This part covers the assembly hatch in the underside of a robot's base. The base is bolted flat onto a table, so whatever closes the hatch must not touch that table.

- The hatch is 132 mm across and lies in a round recess of 162 mm, 5.5 mm deep from the base's foot.
- In the recess's floor are eight M4 threads on a 150 mm circle, the first at 22.5°.
- A foam ring between 132 and 141 mm, 2 mm thick, lies in a step 1.3 mm deeper than that floor, and is to be pressed level with the floor until metal meets metal.
- No load but the foam's push and a passing hand.
- Cleaning water can collect beneath.
- 1,000 a year, removed only for service.

Depth decides the thickness. A 2 mm sheet with button heads of 2.2 mm takes up 4.2 of the 5.5 mm, so 1.3 mm of air remains above the table. A 4 mm plate would stand proud with the same screws.

So thin a plate needs its screws close together: eight on the 150 mm circle are about 57 mm apart, which keeps the foam evenly pressed. The disc is 160 mm across. It drops into the recess with 1 mm of play all round and leaves 5 mm of metal outside the screw circle.

It sits where water lingers and nobody looks, so it's stainless 304 without any coating. The laser cuts the edge and the eight 4.5 mm holes, and tumbling removes the burrs.

The part in CadQuery (millimetres):

```python
"""Bottom plate, drawn upside down: z = 0 lies against the recess's floor, and z points down to the table. The screw heads sit on the face at z = 2."""

import cadquery as cq

CLEAR = {2.5: 2.9, 3: 3.4, 4: 4.5, 5: 5.5, 6: 6.6, 8: 9, 12: 14}
HATCH_PLATE = 80
PLATE = 2
HATCH_BOLTS = 75

plate = (
    cq.Workplane("XY")
    .circle(HATCH_PLATE)
    .extrude(PLATE)
    .faces(">Z")
    .workplane(origin=(0, 0, PLATE))
    .polarArray(HATCH_BOLTS, 22.5, 360, 8)
    .hole(CLEAR[4])
)

result = plate
```
